A robot's nail grinder must stop when the burr is pushed sideways. This part carries the grinder's sliding guide on the tool housing and has to turn side force into a strain that gauges can read.

- Datum: centre line of the housing's flat back, z up the tool. The burr's tip is at z = -84.
- Housing: M3 threads at (±15, 14) and (±15, 46). Ribs 3 mm high stand from 9 to 11.4 mm each side of centre, z = 20 to 50. Up to 9 mm each side of centre, the back is sunk 1.2 mm from z = 11 to 19.5 and open above that. Inside the housing and its cap, the grinder and its rail have 0.5 mm of room.
- Guide carriage: 17 mm wide, z = 20 to 50.8, face level with the housing's back; M2 threads 12 apart across and 13 apart along, centred at z = 35.4.
- Trip force 2.6 N, to be read alike left-right and fore-aft, with at least 100 microstrain per newton.
- Gauges measure 5 × 3.6 mm.
- Two a year.

All side force has to pass one small section. So two legs, screwed to the housing, join below in a crossbar, and a tongue for the carriage rises from it on a narrow neck.

The neck is 4 × 4 mm: square, so both directions read alike, and wide enough for a 3.6 mm gauge on each face. With the burr's tip 99 mm away, 1 N gives 99 / (4³ / 6) = 9.3 MPa, which is 135 microstrain in aluminium. At the trip that is 24 MPa, twice that on the diagonal, still far from yield. The neck is 8.5 mm long with 1.5 mm fillets, leaving 5.5 mm straight for the gauge.

The beam is laser-cut from 4 mm 6061-T6 with stock on the neck, whose flanks are then milled, as gauges need a smooth face. The legs fit outside the housing's ribs with 0.1 mm. The 17 mm tongue has 0.5 mm to them, so they catch it in a knock from the left or right. Fore and aft they can't; there the grinder itself meets the housing or its cap, once its 0.5 mm of room is used up.

The model, in build123d:

```python
"""Guide beam. Its legs are screwed to the housing and its tongue carries the grinder's guide, so every force across the burr bends the neck, which has a strain gauge on each face.
Drawn lying flat: y here is the brief's z, up the tool, and z here points away from the housing's back, which is at 0."""

from build123d import *

CLEAR = {1.6: 1.8, 2: 2.4, 2.5: 2.9, 3: 3.4, 4: 4.5, 5: 5.5}
HEAD_Z = (7, 50)
CARRIAGE_Z = (20, 50.8)
CARRIAGE_W = 17
CARRIAGE_HOLES = (12, 13)
BEAM_T, BEAM_LEG, BEAM_FOOT, BEAM_SCREW_Z = 4, (11.5, 18.5), 3, (14, 46)
NECK_W = 4
NECK_Z = (11, 19.5)
NECK_R = 1.5
Z = Vector(0, 0, 1)
CENTRE = [(0, 0)]
ON_BASE = (Align.CENTER, Align.CENTER, Align.MIN)


def disc(d, z0, z1, at=CENTRE, mode=Mode.ADD):
    with Locations(*[(x, y, z0) for x, y in at]):
        Cylinder(d / 2, z1 - z0, align=ON_BASE, mode=mode)


def bore(d, z0, z1, at=CENTRE):
    disc(d, z0, z1, at, Mode.SUBTRACT)


def slab(plan, z0, z1, mode=Mode.ADD):
    extrude(plan.moved(Pos(0, 0, z0)), z1 - z0, dir=Z, mode=mode)


def outline(points, rounds=(), plane=Plane.XY):
    """A polygon; rounds gives (corner, radius)."""
    with BuildSketch(plane) as plan:
        with BuildLine():
            Polyline(*points, close=True)
        make_face()
        for corner, radius in rounds:
            fillet(plan.vertices().sort_by_distance((*points[corner], 0))[0], radius)
    return plan.sketch


BEAM_SCREWS = [(s * sum(BEAM_LEG) / 2, z) for s in (-1, 1) for z in BEAM_SCREW_Z]
TONGUE_SCREWS = [(s * CARRIAGE_HOLES[0] / 2, (sum(CARRIAGE_Z) + t * CARRIAGE_HOLES[1]) / 2) for s in (-1, 1) for t in (-1, 1)]


def beam_plan(stock=0):
    """stock: what the laser leaves on each flank of the neck."""
    (inner, outer), (low, high), top, neck = BEAM_LEG, NECK_Z, HEAD_Z[1], NECK_W / 2 + stock
    side = [(outer, BEAM_FOOT), (outer, top), (inner, top), (inner, low), (neck, low), (neck, high), (CARRIAGE_W / 2, high), (CARRIAGE_W / 2, top)]
    return outline(side + [(-x, y) for x, y in side[::-1]], [(k, NECK_R) for k in range(2 * len(side))])


with BuildPart() as beam:
    slab(beam_plan(), 0, BEAM_T)
    bore(CLEAR[3], 0, BEAM_T, BEAM_SCREWS)
    bore(CLEAR[2], 0, BEAM_T, TONGUE_SCREWS)

result = beam.part
```
